Where a frame leaves only 5 mm round a servo's shaft except on one side, the buyer needs an output arm that reaches out on that side alone, with link positions between 8 and 15 mm from the axis. The shaft offers a 25-tooth spline 5.9 mm across and 3 mm long, tapped for an M2.5 screw with a 4.5 mm head, and the servo's roof lies 3 mm under its end. At stall it delivers 0.88 N m, and one arm goes loose into each of 20,000 boxes a year.

The tight side sets the hub: 8.2 across, so it turns within 4.1 of the axis and still has 1.1 of wall round the spline above its chamfered mouth. The arm is as wide as the hub where it starts, so its sides run off it without a notch, and narrows to 4.8 at the tip.

Holes at 7.5, 10.4, 13.3 and 16.2 cover the radii asked for. At stall the last one sees 0.88 / 0.0162 = 54 N. That bends the 1.6 thick arm hardest where it leaves the hub, 12.1 from that hole and 7.4 wide: with about 45 MPa, which PA6-GF30 stands.

It is injection moulded, spline included. The socket is 2.7 deep, so the hub stays 0.3 above the roof, and it is 0.02 tight on the flanks so that the arm has no play. The screw's head sinks 0.8 into the top.

CAD program (build123d, mm):

```python
"""Single-arm horn."""

import math
from collections import namedtuple
from build123d import *

Gear = namedtuple("Gear", "module teeth shift thinning addendum dedendum pressure_angle", defaults=(1, 1.25, 20))
SPLINE, SPLINE_D = Gear(0.22, 25, 0, 0.015, pressure_angle=30), 5.9  # 25T servo spline


def pitch_r(gear):
    return gear.module * gear.teeth / 2


def tip_r(gear):
    return pitch_r(gear) + gear.module * (gear.addendum + gear.shift)


def base_r(gear):
    return pitch_r(gear) * math.cos(math.radians(gear.pressure_angle))


def root_r(gear):
    return pitch_r(gear) - gear.module * (gear.dedendum - gear.shift)


Arm = namedtuple("Arm", "reach root tip holes")
HORN_H, HORN_T, HUB_D, SOCKET_DEPTH, SOCKET_MINOR_D = 4.4, 1.6, 8.2, 2.7, 5.3
SOCKET_PLAY, SOCKET_GRIP = 0.02, 0.02     # clear of the spline's tips, and tight on each tooth's flanks: a push fit
HORN_HOLE_D, HORN_BORE_D, RECESS_D, RECESS_DEPTH = 1.3, 2.7, 4.7, 0.8
CROWN_D0, CROWN_D1, CROWN_DEPTH, CROWN_RIBS, CROWN_RIB_W = 5.6, 7.2, 0.4, 8, 0.35
HUB_BLEND, EJECTOR_D, EJECTOR_DEPTH = 0.3, 2.2, 0.05
SINGLE_ARM = Arm(18.5, HUB_D, 4.8, (7.5, 10.4, 13.3, 16.2))
UP = (Align.CENTER, Align.CENTER, Align.MIN)


def level(z):
    return Plane.XY.offset(z)


def polar(r, angle):
    return r * math.cos(angle), r * math.sin(angle)


def half_tooth(gear, r):
    """Half the angle that an involute tooth spans at radius r; radial inside the base circle."""
    alpha = math.radians(gear.pressure_angle)
    here = math.acos(base_r(gear) / max(r, base_r(gear)))
    thickness = gear.module * (math.pi / 2 + 2 * gear.shift * math.tan(alpha)) - gear.thinning
    return thickness / (2 * pitch_r(gear)) + math.tan(alpha) - alpha - math.tan(here) + here


def root_round(gear):
    """The radius at which the flanks run into a full round that touches the root circle."""
    base, radius = base_r(gear), 0
    for _ in range(30):
        centre = root_r(gear) + radius
        radius = (radius + min(base, centre) * (math.pi / gear.teeth - half_tooth(gear, centre))) / 2
    roll = math.sqrt(max(centre ** 2 - base ** 2, 0)) - radius
    return math.hypot(base, roll) if roll > 0 else math.sqrt(centre ** 2 - radius ** 2)


def teeth(gear, z=0, tip=None, root=None, play=0):
    """A toothed outline at height z, with its first tooth on +x. The roots are full rounds, unless a flat root's radius is given."""
    tip, foot, root = tip or tip_r(gear), root or root_round(gear), root or root_r(gear)
    start = base_r(gear) if base_r(gear) - foot > 0.05 else foot
    radii = (start, 0.55 * start + 0.45 * tip, tip)
    step, edges = 2 * math.pi / gear.teeth, []
    for k in range(gear.teeth):
        def at(r, side, tooth=k):
            return *polar(r, tooth * step + side * (half_tooth(gear, r) + play / r)), z
        if start > foot:
            edges += [Edge.make_line(at(foot, side), at(start, side)) for side in (-1, 1)]
        edges += [Edge.make_three_point_arc(*(at(r, side) for r in radii)) for side in (-1, 1)]
        edges.append(Edge.make_three_point_arc(at(tip, -1), at(tip, 0), at(tip, 1)))
        edges.append(Edge.make_three_point_arc(at(foot, 1), at(root, 0, k + 0.5), at(foot, -1, k + 1)))
    return Face(Wire.combine(edges)[0])


def disc(x, y, z, d):
    with BuildSketch(level(z)) as sketch:
        with Locations((x, y)):
            Circle(d / 2)
    return sketch.sketch


def edges_at(part, z):
    return part.edges().filter_by(lambda e: abs(e.bounding_box().min.Z - z) + abs(e.bounding_box().max.Z - z) < 1e-3)


def rim(part, z, d, x=0, y=0):
    """The round edge of diameter d about (x, y) at height z."""
    return part.edges().filter_by(GeomType.CIRCLE).filter_by(
        lambda e: abs(2 * e.radius - d) < 0.02 and (e.arc_center - Vector(x, y, z)).length < 1e-3)


arms = [SINGLE_ARM]
turn = 0
root_radius = 0
ejectors = [(HUB_D / 2 + 1.4, 0)]

with BuildPart() as part:
    with BuildSketch(level(HORN_H - HORN_T)) as star:
        Circle(HUB_D / 2)
        for k, arm in enumerate(arms):
            centre = arm.reach - arm.tip / 2
            lean = math.acos((arm.root - arm.tip) / 2 / centre)
            (x0, y0), (x1, y1) = polar(arm.root / 2, lean), polar(arm.tip / 2, lean)
            with Locations(Rot(0, 0, turn + k * 360 / len(arms))):
                Polygon((x0, -y0), (centre + x1, -y1), (centre + x1, y1), (x0, y0), align=None)
                with Locations((centre, 0)):
                    Circle(arm.tip / 2)
        if root_radius:
            fillet(star.vertices().sort_by_distance((0, 0, 0))[:len(arms)], root_radius)
    extrude(amount=HORN_T)
    chamfer(edges_at(part, HORN_H), 0.15)
    Cylinder(HUB_D / 2, HORN_H - HORN_T, align=UP)
    chamfer(rim(part, 0, HUB_D), 0.3)
    if root_radius:
        fillet(rim(part, HORN_H - HORN_T, HUB_D), HUB_BLEND)
    for r, angle in ejectors:
        extrude(disc(*polar(r, math.radians(angle)), HORN_H - HORN_T, EJECTOR_D), EJECTOR_DEPTH, mode=Mode.SUBTRACT)
    extrude(teeth(SPLINE, tip=SPLINE_D / 2 + SOCKET_PLAY, root=SOCKET_MINOR_D / 2, play=-SOCKET_GRIP / 2), SOCKET_DEPTH, mode=Mode.SUBTRACT)
    Cone(SPLINE_D / 2 + 0.1, SOCKET_MINOR_D / 2 - 0.1, 0.4, align=UP, mode=Mode.SUBTRACT)
    Cylinder(HORN_BORE_D / 2, HORN_H, align=UP, mode=Mode.SUBTRACT)
    with BuildSketch(level(HORN_H)):
        for k, arm in enumerate(arms):
            with Locations(*(polar(r, math.radians(turn + k * 360 / len(arms))) for r in arm.holes)):
                Circle(HORN_HOLE_D / 2)
    extrude(amount=-HORN_T, mode=Mode.SUBTRACT)
    # Screw recess inside a ribbed crown
    extrude(disc(0, 0, HORN_H, RECESS_D), -RECESS_DEPTH, mode=Mode.SUBTRACT)
    with BuildSketch(level(HORN_H)):
        Circle(CROWN_D1 / 2)
        Circle(CROWN_D0 / 2, mode=Mode.SUBTRACT)
        with PolarLocations(CROWN_D0 / 2, CROWN_RIBS, turn):
            Rectangle(CROWN_D1 - CROWN_D0 + 1, CROWN_RIB_W, mode=Mode.SUBTRACT)
    extrude(amount=-CROWN_DEPTH, mode=Mode.SUBTRACT)

result = part.part
```
